Can you close the underside of a small ABS air chamber? The opening is a recess of 55.8 x 29.8 mm, 2.35 mm deep, with a 0.9 mm ledge all round; the two rear corners are rounded to about 7 mm and the two at the front are nearly square. The chamber inside measures 54 x 28 mm. Three stays, 12 mm long and 1.5 mm thick, hang from its roof level with the ledge. They stand in a row along the long centre line, at -17, 0 and 17 mm.

Below sits a 2 mm plate with two 2.55 mm holes on the short centre line, 6 and 20 mm from the chamber's front face, which is 1.1 mm ahead of the recess. The plate's underside is stepped at the rear, so that it is only 1.5 mm thick at the hole 20 mm back. The chamber sees 120 kPa and must stay tight for life. It is never opened. 30,000 a year.

At 120 kPa the air pushes on 54 x 28 mm with 181 N, so the floor needs a continuous joint. I mould it in ABS like the chamber and weld it.

The plate is 55.7 x 29.7 mm and 2 mm thick, with 0.05 mm of play a side. A ridge 0.6 mm wide and 0.35 mm high runs round its rim over the ledge and melts first. Three more, 10.5 mm long, meet the stays. The stays' welds work hardest: at mid-span they take about 5/8 of the load, 113 N over 31.5 mm or 3.6 N/mm.

The stays matter for bending. They halve the 28 mm span, which brings the stress from about 18 MPa down to 0.12 x 14² x 0.75 / 2² = 4.4 MPa.

Before welding, the plate's underside is flush with the chamber's; as the ridges melt, it sinks by their height. Two pegs on its underside, 2.5 mm across and 1.3 mm long, place it in the plate below and end inside its thickness.

CAD program (FreeCAD, mm):

```python
"""Manifold floor. Welded along a ridge round its rim and one under each stay; its pegs go into the plate below."""

import FreeCAD as App
import Part
from FreeCAD import Vector

LEAD_IN = 0.3
PEG_D = 2.5
PEG_L = 1.3
MANIFOLD_L = 32
MANIFOLD_W = 58
MANIFOLD_WALL = 2
MANIFOLD_R = 8
MANIFOLD_FRONT_R = 1
FLOOR_T, FLOOR_LEDGE, STAY_L, STAY_T, STAYS = 2, 0.9, 12, 1.5, (-17, 0, 17)
RIDGE_W, RIDGE_H = 0.6, 0.35  # energy directors, drawn as moulded: the floor sinks by their height as it is welded
MOUNT_PEGS = (-20, -6)


def oblong(x0, x1, width, r0, r1, z):
    h = width / 2
    up = Vector(0, 0, 1)
    return Part.Wire([
        Part.makeLine(Vector(x0 + r0, -h, z), Vector(x1 - r1, -h, z)),
        Part.makeCircle(r1, Vector(x1 - r1, -h + r1, z), up, 270, 360),
        Part.makeLine(Vector(x1, -h + r1, z), Vector(x1, h - r1, z)),
        Part.makeCircle(r1, Vector(x1 - r1, h - r1, z), up, 0, 90),
        Part.makeLine(Vector(x1 - r1, h, z), Vector(x0 + r0, h, z)),
        Part.makeCircle(r0, Vector(x0 + r0, h - r0, z), up, 90, 180),
        Part.makeLine(Vector(x0, h - r0, z), Vector(x0, -h + r0, z)),
        Part.makeCircle(r0, Vector(x0 + r0, -h + r0, z), up, 180, 270),
    ])


def pegs(xs, z):
    shapes = []
    for x in xs:
        peg = Part.makeCylinder(PEG_D / 2, PEG_L + 0.5, Vector(x, 0, z - PEG_L))
        rim = [e for e in peg.Edges if abs(e.CenterOfMass.z - (z - PEG_L)) < 1e-6]
        shapes.append(peg.makeChamfer(LEAD_IN, rim))
    return shapes


def manifold_outline(inward, z, offset=0):
    """The outline at height z, its corners kept concentric when it is offset inwards."""
    edge = inward + offset
    r0 = MANIFOLD_R - inward - offset
    r1 = max(MANIFOLD_FRONT_R - inward / 2, 0.5) - offset
    return oblong(edge - MANIFOLD_L, -edge, MANIFOLD_W - 2 * edge, r0, r1, z)


def stay_outline(y, z, offset=0):
    dx = RIDGE_W / 2 - offset
    dy = (STAY_L - STAY_T) / 2 - offset
    x = -MANIFOLD_L / 2
    return Part.makePolygon([
        Vector(x - dx, y - dy, z),
        Vector(x + dx, y - dy, z),
        Vector(x + dx, y + dy, z),
        Vector(x - dx, y + dy, z),
        Vector(x - dx, y - dy, z),
    ])


crest, lean = MANIFOLD_WALL - FLOOR_LEDGE / 2, (RIDGE_W - 0.1) / 2
top = FLOOR_T + RIDGE_H

outer = Part.makeLoft([
    manifold_outline(crest - RIDGE_W / 2, FLOOR_T),
    manifold_outline(crest - RIDGE_W / 2, top, lean),
], True, True)
inner = Part.makeLoft([
    manifold_outline(crest + 0.05, FLOOR_T, lean),
    manifold_outline(crest + 0.05, top),
], True, True)
ridge = outer.cut(inner)

stays = [Part.makeLoft([stay_outline(y, FLOOR_T), stay_outline(y, top, lean)], True, True) for y in STAYS]

floor = Part.Face(manifold_outline(MANIFOLD_WALL - FLOOR_LEDGE + 0.05, 0)).extrude(Vector(0, 0, FLOOR_T))

result = floor.multiFuse([ridge] + stays + pegs(MOUNT_PEGS, 0)).removeSplitter()
Part.show(result)
```
